Design the floor that carries the air units of a mobile glass table, 72 kg in all. It lies between two rails whose inner faces are 1,321 mm apart, on two cross members 50.8 mm wide, centred 215 mm either side of the deck's middle. Every unit stands on four M8 screws with nuts below. From the deck's middle, with x toward the rear rail, the units' centres and foot spacings are: blower (380, -105), 240 x 100 mm; compressor (95, -60) and vacuum pump (-120, -60), 170 x 160; two filters (95, 155) and (-120, 155), 90 x 40; two tanks (-535, 0) and (-335, 0), 100 x 330. The blower is the heaviest, at 32 kg. 120 a year.

Seven units with four feet each make 28 holes, all in one plane, so a single laser-cut plate locates everything without marking out. The plate is 1,300 x 480 mm. That leaves about 10 mm to each rail for dropping it in, and covers both cross members almost to their outer edges for welding.

S235 of 4.76 mm is enough. If the blower's 314 N stood midway across the 379 mm between the cross members, on a strip only 240 mm wide, the stress would be about 33 MPa and the sag 0.8 mm. The holes are 9 mm, which gives M8 screws some play for the feet of bought units. The outermost row lies about 15 mm inside a cross member's edge, so every nut can be reached from below.

The model, in CadQuery:

```python
"""Unit deck."""

import cadquery as cq

HEAVY = 4.76
UNIT_DECK = (1300, 480)
UNITS = {"Blower": ((380, -105), (240, 100)), "Compressor": ((95, -60), (170, 160)), "Vacuum pump": ((-120, -60), (170, 160)), "Filter regulator": ((95, 155), (90, 40)), "Vacuum filter": ((-120, 155), (90, 40))}
TANK_X = (-535, -335)
TANK_FEET = (100, 330)
CLEAR = {3: 3.4, 4: 4.5, 5: 5.5, 6: 6.6, 8: 9, 10: 11, 12: 13.5, 20: 22}


def grid(spacing, centre=(0, 0)):
    return [(centre[0] + i * spacing[0] / 2, centre[1] + j * spacing[1] / 2) for i in (-1, 1) for j in (-1, 1)]


UNIT_FEET = [p for at, feet in UNITS.values() for p in grid(feet, at)] + [p for x in TANK_X for p in grid(TANK_FEET, (x, 0))]
size = UNIT_DECK
thickness = HEAVY
bores = [(CLEAR[8], UNIT_FEET)]
radius = 8

part = cq.Workplane("XY").box(*size, thickness).edges("|Z").fillet(radius)
for d, points in bores:
    part = part.faces(">Z").workplane(origin=(0, 0, 0)).pushPoints(points).hole(d)

result = part
```
